- Carries the eight batteries (14.4 kg) of a slide-in UPS module and slides on the UPS's floor.
- Datum: x from the centre, y from the lid's front face, z from the UPS floor.
- UPS frame: face at y 2.8; M5 threads at x ±100.5, z 7.5 and x −100.5, z 64.5. Earth passes here. Bay free to x ±97, and to x −106 between z 22 and 59.
- Pack: 494.4 mm long with its end pads, from y 2.8; 183.2 mm wide with side stops, 185.2 mm with the widest batteries.
- Lid: inner faces x ±94.4, y 1.2 and 498.8, z 74.8. M3 screws at z 68.5: front x ±45; left y 85, 250, 415; right y 125, 250, 375. They bring in a 200 N forward pull.
- Connector on the front: M3 screws at x −59 and −40, z 21.
- Two 6.1 mm leads run one above the other along the left and out at the front, with 7 mm crimp barrels. They get tugged.
- Gas must escape.
- 2,000 a year.

Batteries and lid leave no width for the leads inside x ±94, so the left wall folds out into a duct, 10.5 mm deep and 33 mm high, in the bay's free space. At 2,000 a year, laser cutting and a press brake make this from one blank of 1.2 mm S235 without special tools. Every bend has the same 1.2 mm inside radius, and reliefs free the floor's corners.

Tabs from the side walls lie behind the end walls and take a 3.2 mm rivet at each corner. The rest of the corner stays open for gas.

At the duct's mouth a tongue folds 15 mm inward, so the leads turn round a bend and not a cut edge. The slot beside it is 8.3 mm wide for the 7 mm barrels. A 4.8 mm eye in the tongue takes a cable tie against tugs.

Three ears, 12 mm high with 5.5 mm holes, continue the front wall to the M5 threads. Their backs stay unpainted for earth. Ten 4.2 mm holes take M3 clinch nuts, since the sheet is too thin to tap.

CAD program (CadQuery, mm):

```python
"""Tray."""

import math
import cadquery as cq

LENGTH = 500
WIDTH = 213
T, BEND_R = 1.2, 1.2                        # sheet, inside radius of every bend
BEND = BEND_R + T
PLAY = 0.4                                  # lid to tray, for two powder coats and the scatter of the bends
RELIEF, RELIEF_R = 1, 0.8                   # corner reliefs beside the bends
SIDE_X = 94                                 # outside of the side walls
WALL_H = 74.4                               # the lid's bends seat on the walls with the screw holes in line
FRONT_Y = T + PLAY                          # outside of the end walls
REAR_Y = LENGTH - FRONT_Y
SIDE_Y = 6                                  # where the side walls begin
ROOT_X = SIDE_X - BEND - RELIEF             # half length of an end wall's bend
DUCT_X, DUCT_Z = -104.5, (24, 57)           # wire duct in the left wall
TAB_L = 14                                  # corner tabs, behind the end walls
LEFT_TAB_Z, RIGHT_TAB_Z = (41, 53), (24, 52)        # the lead guard swings in under the left tab as the front wall is folded
LUG_X, LUG_Z = -103.5, (40, 52.5)           # rivet lug of the front wall
REAR_LUG_Z = (26, 56)                       # shuts the duct's rear end
GUARD_X, GUARD_Z = -95, (28, 37.5)          # tongue that the leads turn round
GUARD_ROOT = -92                            # end of the reliefs above and below it
GUARD_L = 15
TIE_Y, TIE_Z, TIE_EYE = 12, 33, 4.8         # its eye, which the cable tie passes twice
EAR_H, EAR_CHAMFER, EAR_HOLE = 12, 2.5, 5.5         # for M5 screws into the UPS frame
EAR_X, EAR_LOW, EAR_HIGH = 100.5, 7.5, 64.5
EARS = [(-EAR_X, EAR_LOW), (EAR_X, EAR_LOW), (-EAR_X, EAR_HIGH)]
RIVET_HOLE = 3.5
RIVETS = [(-97.5, 46.5), (86, 46.5)]        # the same pair at the rear
SCREW_Z = 68.5
CLINCH_HOLE = 4.2                           # for M3 clinch nuts in the tray
FRONT_SCREWS, LEFT_SCREWS, RIGHT_SCREWS = (-45, 45), (85, 250, 415), (125, 250, 375)
PLUG_X, PLUG_Z = -65, 21
PLUG_SCREWS = (6, 25)
PLUG_HOLES = [(PLUG_X + x, PLUG_Z) for x in PLUG_SCREWS]


def span(y, xs, zs):
    """A rectangle of upright sheet between two pairs of coordinates, with its middle at y."""
    return (
        cq.Workplane("XZ", origin=(sum(xs) / 2, y, sum(zs) / 2))
        .rect(abs(xs[1] - xs[0]), abs(zs[1] - zs[0]))
        .extrude(T / 2, both=True)
    )


def left(a, b):
    """Half the sheet's thickness, to the left of the way from a to b."""
    d = (b - a).normalized()
    return cq.Vector(-d.y, d.x) * (T / 2)


def folded(plane, between, *middle_line):
    """Sheet folded along a middle line, between two distances from the plane."""
    radius = BEND_R + T / 2
    line = [cq.Vector(*p) for p in middle_line]
    start = line[0] + left(line[0], line[1])
    sheet = cq.Workplane(plane).workplane(offset=between[0]).moveTo(start.x, start.y)
    # up one face of the sheet and back down the other
    for way in (line, line[::-1]):
        for a, b, c in zip(way, way[1:], way[2:]):
            p = b - (b - a).normalized() * radius + left(a, b)
            q = b + (c - b).normalized() * radius + left(b, c)
            sheet = sheet.lineTo(p.x, p.y).tangentArcPoint((q.x, q.y), relative=False)
        half = left(way[-2], way[-1])
        for end in (way[-1] + half, way[-1] - half):
            sheet = sheet.lineTo(end.x, end.y)
    return sheet.close().extrude(between[1] - between[0])


def deck(side_x, side_y, end_y):
    """The flat between the tray's four bends, with its corner reliefs."""
    x = side_x - BEND
    middle = (0, LENGTH / 2, 0)
    reliefs = (
        cq.Workplane("XY", origin=middle)
        .rarray(2 * x, LENGTH, 2, 2)
        .rect(2 * RELIEF, 2 * side_y)
        .extrude(T)
        .edges("|Z")
        .fillet(RELIEF_R)
    )
    return (
        cq.Workplane("XY", origin=middle)
        .rect(2 * x, LENGTH - 2 * (end_y + BEND))
        .extrude(T)
        .cut(reliefs)
    )


def end_wall(y, front):
    """The flat of an end wall above its bend."""
    wall = span(y, (-SIDE_X, SIDE_X), (BEND, WALL_H))
    wall = wall.union(span(y, (LUG_X, 0), LUG_Z if front else REAR_LUG_Z))
    if front:
        wall = wall.cut(span(y, (-SIDE_X, GUARD_ROOT), (DUCT_Z[0], LUG_Z[0])))
        for x, z in EARS:
            ear = span(y, (math.copysign(SIDE_X, x), math.copysign(WIDTH / 2, x)), (z - EAR_H / 2, z + EAR_H / 2))
            wall = wall.union(ear.edges("|Y").edges(">X" if x > 0 else "<X").chamfer(EAR_CHAMFER))
        for points, hole in (
            (EARS, EAR_HOLE),
            (PLUG_HOLES + [(x, SCREW_Z) for x in FRONT_SCREWS], CLINCH_HOLE),
        ):
            wall = wall.cut(
                cq.Workplane("XZ", origin=(0, y, 0)).pushPoints(points).circle(hole / 2).extrude(T, both=True)
            )
    return wall


m = T / 2
side, duct, low, high = SIDE_X - m, DUCT_X + m, DUCT_Z[0] + m, DUCT_Z[1] - m
along = (SIDE_Y - LENGTH, -SIDE_Y)
tray = deck(SIDE_X, SIDE_Y, FRONT_Y)

# side walls, the left one with the duct
tray = tray.union(folded("XZ", along, (ROOT_X, m), (side, m), (side, WALL_H)))
tray = tray.union(
    folded("XZ", along, (-ROOT_X, m), (-side, m), (-side, low), (duct, low), (duct, high), (-side, high), (-side, WALL_H))
)

# end walls, and the corner tabs behind them
for y, inward in ((FRONT_Y + m, 1), (REAR_Y - m, -1)):
    tray = tray.union(folded("YZ", (-ROOT_X, ROOT_X), (y + inward * SIDE_Y, m), (y, m), (y, EAR_LOW)))
    tray = tray.union(end_wall(y, front=inward > 0))
    for x, tip, heights in ((duct, DUCT_X + TAB_L, LEFT_TAB_Z), (side, SIDE_X - TAB_L, RIGHT_TAB_Z)):
        tray = tray.union(
            folded("XY", heights, (x, y + inward * SIDE_Y), (x, y + inward * T), (tip, y + inward * T))
        )

# lead guard
tray = tray.union(
    folded("XY", GUARD_Z, (-ROOT_X, FRONT_Y + m), (GUARD_X + m, FRONT_Y + m), (GUARD_X + m, FRONT_Y + GUARD_L))
)
tray = tray.cut(
    cq.Workplane("YZ", origin=(GUARD_X, TIE_Y, TIE_Z)).circle(TIE_EYE / 2).extrude(T)
)

# rivet holes, through both end walls and their tabs
tray = tray.cut(cq.Workplane("XZ").pushPoints(RIVETS).circle(RIVET_HOLE / 2).extrude(-LENGTH))

# lid screws in the side walls
for x, screws in ((-SIDE_X, LEFT_SCREWS), (SIDE_X - T, RIGHT_SCREWS)):
    tray = tray.cut(
        cq.Workplane("YZ", origin=(x, 0, 0))
        .pushPoints([(y, SCREW_Z) for y in screws])
        .circle(CLINCH_HOLE / 2)
        .extrude(T)
    )

result = tray
```
